A spray tip sits in a stainless ball that can be aimed by hand and is then locked by a screw. The ball lies in a cup and needs something in front to hold it there. Datum: the ball's centre, z outward along the cup's axis, in mm.

- Ball: 30 across, with a flat front at z = 11. The tip on it is 16 across and reaches z = 13.
- The ball swings 35 degrees one way and 10 the other. Neither tip nor spray may touch.
- Cup: internal thread M36 × 1.5 from z = 3 to its face at z = 10.7. It sits in a 40.2 pocket, whose joint should be covered. The housing's face is about 46 wide.
- An O-ring lies round the ball below z = 2.2 and must not escape.
- Hydrogen peroxide wets it. The loads are the hoses' weight, the hand that aims, and the lock screw: an M4 that presses on the ball's side, centred on z = -4, and so also pushes it outward against this part.
- 100 a year.

The part has to slide on steel without grease in front and survive peroxide. PTFE does both, and at 100 a year it is turned from bar. Thread and ball seat are cut in one set-up, so they run true to each other.

- The seat is a sphere of radius 15.03, so the ball has 0.03 mm of play. It closes from 29.5 mm across at z = 3 to 26 mm, which keeps the 30 mm ball in.
- Tightened to 0.5 N m, the lock screw presses with about 600 N, and less than 200 N of that goes outward into the seat. On a third of the seat, 50 mm² seen from the front, that is 4 MPa. PTFE bears it but creeps slowly, so the screw is tightened only until the ball holds its aim, and again if it slackens.
- The foot at z = 3 also shuts the O-ring's groove.
- From z = 9 the bore opens to 29 mm at the face, to leave room for the spray at 35 degrees.
- The M36 thread is 5.35 mm long, with a relief behind it.
- The flange is 44 mm across and covers the pocket's joint. Its underside is at z = 11, 0.3 mm off the cup, so the ring can be turned down until it meets the ball.

The model, in CadQuery:

```python
"""Nozzle ring. Screws into the cup, and keeps ball and O-ring in it."""

import cadquery as cq

BALL_D, BALL_SUNK = 30, 15  # the ball's middle lies so far under the ring's face
RING_D, RING_T = 44, 4
RING_THREAD = 36
RING_FOOT = 3
RING_RELIEF_D = 33.6
RING_RELIEF = BALL_SUNK - RING_T - 2.65
BALL_PLAY = 0.03


def turned(*outline):
    """A solid of revolution about z, from the corners (r, z) of its half section."""
    return cq.Workplane("XZ").polyline(outline).close().revolve(360, (0, 0), (0, 1))


thread, under = RING_THREAD / 2, BALL_SUNK - RING_T
ring = turned(
    (13, RING_FOOT),
    (thread - 1, RING_FOOT),
    (thread, RING_FOOT + 1),
    (thread, RING_RELIEF),
    (RING_RELIEF_D / 2, RING_RELIEF),
    (RING_RELIEF_D / 2, under),
    (RING_D / 2, under),
    (RING_D / 2, BALL_SUNK - 1.5),
    (RING_D / 2 - 1.5, BALL_SUNK),
    (14.5, BALL_SUNK),
    (13, 9),
).cut(cq.Workplane("XY").sphere(BALL_D / 2 + BALL_PLAY))

result = ring
```
